The front end of a fume duct has to be shut for good. The duct is a steel tube 200 mm square outside with 5 mm walls and 7.5 mm corner radii, and a cabinet wall stands 6 mm ahead of its end. Inside there is hot dust and up to 3 kPa of suction; the joint must be airtight. The end is closed before the duct goes into the machine, 150 times a year.

A flat plate is enough. It is laser cut from 3 mm S235, which welds to the steel tube, and it leaves 3 mm to the cabinet wall. Over the 190 mm opening, 3 kPa causes about 0.3 x 0.003 x 190² / 3² = 4 MPa, so it needs no rib or fold.

The plate is 198 mm square, 1 mm inside the tube's outline on every side. That leaves a small step for a weld all round and keeps the plate from standing proud if it is tacked slightly off centre. It still covers 4 mm of the 5 mm wall. The corners have a 5 mm radius, so the weld can run round without a stop.

CAD program (build123d, mm):

```python
"""Duct cap."""

from build123d import *

BACK = (0, 1, 0)
HEAVY_SHEET = 3


def pm(v, about=0):
    return (about - v, about + v)


DUCT = 200


def outline(points, plane=Plane.XY):
    """A sketch through corners (u, v) or (u, v, radius)."""
    with BuildSketch(plane) as sketch:
        turn = sum(a[0] * b[1] - b[0] * a[1] for a, b in zip(points, points[1:] + points[:1]))
        Polygon(*[p[:2] for p in points][::1 if turn > 0 else -1], align=None)
        for p in points:
            if len(p) > 2:
                fillet(sketch.vertices().sort_by_distance((p[0], p[1], 0))[0], p[2])
    return sketch.sketch


def prism(points, plane, start, end, mode=Mode.ADD):
    """An outline extruded between two offsets of its plane."""
    extrude(outline(points, plane.offset(min(start, end))), abs(end - start), dir=plane.z_dir, mode=mode)


def oblong(u, v, r=0):
    return [(a, b, r) if r else (a, b) for a, b in ((u[0], v[0]), (u[1], v[0]), (u[1], v[1]), (u[0], v[1]))]


ALONG_Y = Plane((0, 0, 0), (-1, 0, 0), BACK)  # for sections that are symmetric in x

with BuildPart() as piece:
    prism(oblong(pm(DUCT / 2 - 1), pm(DUCT / 2 - 1), 5), ALONG_Y, 0, HEAVY_SHEET)

result = piece.part
```
